The front bearing of a servo motor must stay in its seat when the shaft is pushed rearward with 490 N. This part clamps the bearing's outer ring, 85 mm outside and 73 inside with 1 mm rounded edges, which stands 0.2 mm proud of its boss; the boss has three M4 threads on a 95 mm circle at 90°, 210° and 330°. Potted windings leave a 108 mm bore round it, and a balance ring 86 mm across spins 3.5 mm behind the bearing; the need is 20,000 a year.

A flat plate does this, blanked and pierced in one stroke from S355 and zinc plated. Each screw sees at most 490 / 3 = 163 N from the thrust.

The thickness follows from the 3.5 mm behind the bearing: 2.5 mm leaves 1 mm to the spinning ring. The heads of low M4 button screws stand further back, but 0.7 mm outside that ring.

The 77 mm bore stays clear of the bearing's seal and still laps the flat of the outer ring by 3 mm. The body is 97 mm across, and only three rounded lugs reach further, to a radius of 53.6 mm. That keeps 0.4 mm to the potting, where a full disc of that size would only add steel. The screw holes are 4.5 mm.

The model, in build123d:

```python
"""Bearing retainer."""

import math
from build123d import *

CLEARANCE = {3: 3.4, 4: 4.5, 8: 9.0}
RETAINER_T, RETAINER_D = 2.5, (77, 97)
RETAINER_CIRCLE, RETAINER_LUG, RETAINER_ANGLES = 95, 9, (90, 210, 330)
RETAINER_THREAD = 4


def polar(radius, degrees):
    return radius * math.cos(math.radians(degrees)), radius * math.sin(math.radians(degrees))


RETAINER_SCREWS = [polar(RETAINER_CIRCLE / 2, a) for a in RETAINER_ANGLES]


def corners_on(sketch, radius):
    """Where lugs meet a circle of this radius."""
    return [v for v in sketch.vertices() if abs(math.hypot(v.X, v.Y) - radius) < 0.01 and abs(v.Y) > 1]


with BuildPart() as retainer:
    with BuildSketch() as flat:
        Circle(RETAINER_D[1] / 2)
        with Locations(*RETAINER_SCREWS):
            Circle(RETAINER_LUG / 2 + 1.6)
        fillet(corners_on(flat, RETAINER_D[1] / 2), 3)
        Circle(RETAINER_D[0] / 2, mode=Mode.SUBTRACT)
        with Locations(*RETAINER_SCREWS):
            Circle(CLEARANCE[RETAINER_THREAD] / 2, mode=Mode.SUBTRACT)
    extrude(amount=RETAINER_T)

result = retainer.part
```
